Two live busbars run above the steel floor of a 230 V panel. A dropped screw or a dented floor must not join them to the case; this part is the barrier.

Sizes are in mm from the midpoint between two pillars, with y towards the front.

- The pillars stand at x ±45, y 0, on M4 studs. They are 16 across flats and stand on the barrier.
- One busbar lies on the pillars, from x −52 to 52 and y −6 to 6.
- The other spans x −118 to 93 near y −223, with its underside 8.5 above the floor. A push of 250 N from below lifts the floor by an estimated 1.7.
- Free floor: x −140 to 140, y −264 to 80.
- It must not keep a flame alive, and must not shift. 2,000 a year.

Both busbars are covered by one rectangle, 270 × 280 mm, that lies flat on the floor. It reaches 17 mm or more past the longer busbar at each end and 14 mm in front of the other. Behind the rear busbar it continues for about 35 mm, where a dropped screw could also land. The 17 mm, at x −118, is there for a dropped M4 × 12 screw, 15 mm long with its head, which can lean against the busbar's end with its foot up to 12.5 mm out. A 240 mm sheet would reach only 2 mm past that end, and the foot could stand on bare floor 10.5 mm beyond it. The 270 mm sheet still fits the free floor, with 5 mm to spare at each end.

The material is 1 mm polycarbonate of V0 grade, which insulates, resists flame and is tough enough not to crack under a screwdriver. It leaves 7.5 mm of air below the rear busbar, or about 5.8 mm with the floor pushed up.

The pillars hold it down, so it needs no glue or fasteners of its own. Two 4.5 mm holes pass their M4 studs, and the 16 mm pillars cover them.

A steel-rule die cuts the outline and holes in one stroke and is cheap enough for 2,000 a year. The corners have a 5 mm radius.

The part in CadQuery (millimetres):

```python
"""Insulating sheet, with its underside at z = 0 and y towards the front.

The origin is the middle of the sheet, 120 behind the midpoint between the pillars.
"""

import cadquery as cq

W = 432
CLEAR_M4 = 4.5
SEAM_X = 72.5
SEAM = 2
PLATE_W = W / 2 + SEAM_X - SEAM / 2
PLATE_X = (PLATE_W - W) / 2
BAR_PITCH = 15
NEUTRAL_WAYS = [(k - (5 - 1) / 2) * BAR_PITCH for k in range(5)]
NEUTRAL_FIXING = 2 * (NEUTRAL_WAYS[-1] + BAR_PITCH)
NEUTRAL = (PLATE_X, 270)
LINER, LINER_T, LINER_Y = (270, 280, 5), 1, 150  # long enough that a screw leaning on the rear busbar's end stands on it
PILLARS = [(NEUTRAL[0] + s * NEUTRAL_FIXING / 2, NEUTRAL[1]) for s in (-1, 1)]

length, width, corner = LINER

result = (
    cq.Workplane("XY")
    .box(length, width, LINER_T, centered=(True, True, False))
    .edges("|Z")
    .fillet(corner)
    .faces(">Z")
    .workplane(origin=(0, 0, 0))
    .pushPoints([(x - PLATE_X, y - LINER_Y) for x, y in PILLARS])
    .hole(CLEAR_M4)
)
```
